- Closes the outer side of a camera yoke on a small drone, where thin camera leads cross from the yoke into a hollow pivot.
- Datum: tilt axis, on the yoke's flat outer face.
- The yoke's end is a disc 10.6 mm across. Its arm, 8.4 mm wide, runs aft from it.
- The leads, 0.5 and 0.3 mm thick, come out of a 3.2 mm hole in the arm, 10.8 mm aft of the axis. They run about 0.5 mm above the face and go in at the axis.
- The yoke moves in the open, so nothing may catch on its side.
- No load but handling. Outdoors. 500,000 a year.

Only fingers and dust load this cover, so it is a light injection moulding in PC-ABS, glued to the yoke. It is used outdoors, so the grade must be one that is stabilised against sunlight.

Its outline follows the yoke: a 10.6 mm disc, and a tail 8.2 mm wide that ends 13.9 mm from the axis, past the whole lead hole. It is 2.4 mm high with a 1.2 mm roof. That leaves 1.2 mm of height inside the disc and 1.1 mm in the slightly lower tail, enough for the leads to lie flat and turn into the pivot without being pinched.

The yoke moves in the open, so the disc's rim slopes in by 1.25 mm above the first millimetre and leaves no square edge to catch. The tail's sides lean in by only 6 degrees, and would meet the roof in a sharp, nearly square edge 2.3 mm above the yoke's face. That edge is therefore rounded by 0.3 mm, along both sides and across the end.

The sides of disc and tail taper, so it leaves the mould freely.

The part in FreeCAD (millimetres):

```python
"""Tilt pivot cover."""

import math
import FreeCAD as App
import Part
from FreeCAD import Vector

STOUT_WALL = 1.2
PIVOT_DRUM_D = 10.6
YOKE_HALF = 4.2
COVER_H = 2.4


def oblong(x0, x1, y0, y1, z):
    return [Vector(x0, y0, z), Vector(x1, y0, z), Vector(x1, y1, z), Vector(x0, y1, z)]


def outline(p, r):
    """A closed wire through the corners of an oblong, rounded by r."""
    arcs = []
    for a, b, c in zip(p[-1:] + p[:-1], p, p[1:] + p[:1]):
        u, v = (a - b).normalize(), (c - b).normalize()
        arcs.append((b + u * r, b + (u + v) * (r * (1 - math.sqrt(0.5))), b + v * r))
    edges = []
    for a, b in zip(arcs, arcs[1:] + arcs[:1]):
        edges.append(Part.Arc(*a).toShape())
        edges.append(Part.LineSegment(a[2], b[0]).toShape())
    return Part.Wire(edges)


def slab(x0, x1, y0, y1, z0, z1, r, draft):
    """The rounded oblong, drawn from z0 to z1 and narrowing by the draft."""
    less = (z1 - z0) * math.tan(math.radians(draft))
    foot = outline(oblong(x0, x1, y0, y1, z0), r)
    top = outline(oblong(x0 + less, x1 - less, y0 + less, y1 - less, z1), r - less)
    return Part.makeLoft([foot, top], True, True)


def spun(profile):
    """The polygon of (radius, height), revolved about the z axis."""
    points = [Vector(0, -r, z) for r, z in profile]
    face = Part.Face(Part.makePolygon(points + points[:1]))
    return face.revolve(Vector(0, 0, 0), Vector(0, 0, 1), 360)


COVER_TAILS = (11.5, 13.9)


def side_cover(d, tail):
    """A dished disc with a tail along the yoke's arm, open at z = 0."""
    disc = spun([(0, 0), (d / 2, 0), (d / 2 - 0.05, 1), (d / 2 - 1.3, COVER_H), (0, COVER_H)])
    strip = slab(-YOKE_HALF + 0.1, YOKE_HALF - 0.1, 0, tail, 0, COVER_H - 0.1, 0.6, 6)
    roof_edges = [e for e in strip.Edges if e.CenterOfMass.z > COVER_H - 0.11]
    strip = strip.makeFillet(0.3, roof_edges)  # so that nothing catches on the tail's roof
    cover = disc.fuse(strip).removeSplitter()
    cover = cover.cut(spun([(0, -1), (d / 2 - 1.15, -1), (d / 2 - 1.2, 0.6), (d / 2 - 1.8, COVER_H - STOUT_WALL), (0, COVER_H - STOUT_WALL)]))
    cover = cover.cut(slab(-YOKE_HALF + 1.3, YOKE_HALF - 1.3, 0, tail - 1.1, -0.1, COVER_H - STOUT_WALL - 0.1, 0.3, 6))
    return cover.removeSplitter()


result = side_cover(PIVOT_DRUM_D, COVER_TAILS[1])
Part.show(result)
```
